- Job: stiffen one edge of a machine post's open mouth, and take the screws of a top beam.
- Post: steel channel, 254 mm wide outside with 9.5 mm walls, standing from 12.7 to 3193.7 mm above the floor. It is made of two lengths that meet at 1600 mm.
- The beam's end plate lies flat across the mouth. Its two M10 screws on this side are at 3105 and 3165 mm above the floor, 15.9 mm from the flange's inner face.
- A moving arm passes through the mouth 56 mm from that face. A rail starts 34 mm behind the mouth.
- Load: 0.75 kN upward from the beam, shared by the two screws. There is no access for nuts.
- Indoor workshop; 24 a year.

The screws need thread behind the mouth, and the mouth needs a stiffer edge. One flat bar gives both, so I saw 31.75 x 9.525 mm steel bar and weld it inside the flange, flush with the mouth.

It is 3181 mm long, the post's full height, so it also bridges the joint at 1600 mm. At 31.75 mm wide it leaves 24 mm to the moving arm, and its centreline falls on the screws, 15.9 mm from the flange.

Two M10 holes are tapped right through. The 9.5 mm of thread is about one screw diameter, ample for 0.38 kN of shear per screw. No other machining is needed.

The part in build123d (millimetres):

```python
"""Post lip. It lies along X with its top toward +X; x = 0 is 1603.2 mm above the floor."""

from build123d import *

PLATE_6 = 6.35
PLATE_13 = 12.7
HEIGHT = 3200
LIP = dict(type="rect", w=31.75, h=9.525)  # welded on, as the press brake folds 1250 at most
POST_LENGTH = HEIGHT - PLATE_13 - PLATE_6
POST_Z = PLATE_13 + POST_LENGTH / 2
BEAM_BOLT_Z = (3105, 3165)
Z = Vector(0, 0, 1)
STANDING = (Align.CENTER, Align.CENTER, Align.MIN)


def grid(xs, ys, zs=(0,)):
    return [(x, y, z) for x in xs for y in ys for z in zs]


def rod(d, length, way, points=((0, 0, 0),), mode=Mode.ADD):
    """Round bars that start at the points."""
    with Locations(*[Plane(p, z_dir=way).location for p in points]):
        Cylinder(d / 2, length, align=STANDING, mode=mode)


def drill(d, depth, way, points=((0, 0, 0),)):
    rod(d, depth, way, points, Mode.SUBTRACT)


def stock(section, length):
    """A sawn length along X, about its middle."""
    kind, w, h, wall = section["type"], section.get("w"), section.get("h"), section.get("wall")
    with BuildSketch(Plane.YZ.offset(-length / 2), mode=Mode.PRIVATE) as outline:
        if kind == "rect":
            Rectangle(w, h)
        elif kind == "box":
            RectangleRounded(w, h, section["r"])
            RectangleRounded(w - 2 * wall, h - 2 * wall, section["r"] - wall, mode=Mode.SUBTRACT)
        elif kind == "tube":
            Circle(section["d"] / 2)
            Circle(section["d"] / 2 - wall, mode=Mode.SUBTRACT)
        elif kind == "angle":
            Polygon((0, 0), (w, 0), (w, wall), (wall, wall), (wall, h), (0, h), align=None)
        else:
            Polygon((-w / 2, 0), (w / 2, 0), (w / 2, h), (w / 2 - wall, h), (w / 2 - wall, wall), (wall - w / 2, wall), (wall - w / 2, h), (-w / 2, h), align=None)
    extrude(outline.sketch, amount=length)


with BuildPart() as lip:
    stock(LIP, POST_LENGTH)
    drill(10, LIP["h"], Z, grid([z - POST_Z for z in BEAM_BOLT_Z], [0], [-LIP["h"] / 2]))

result = lip.part
```
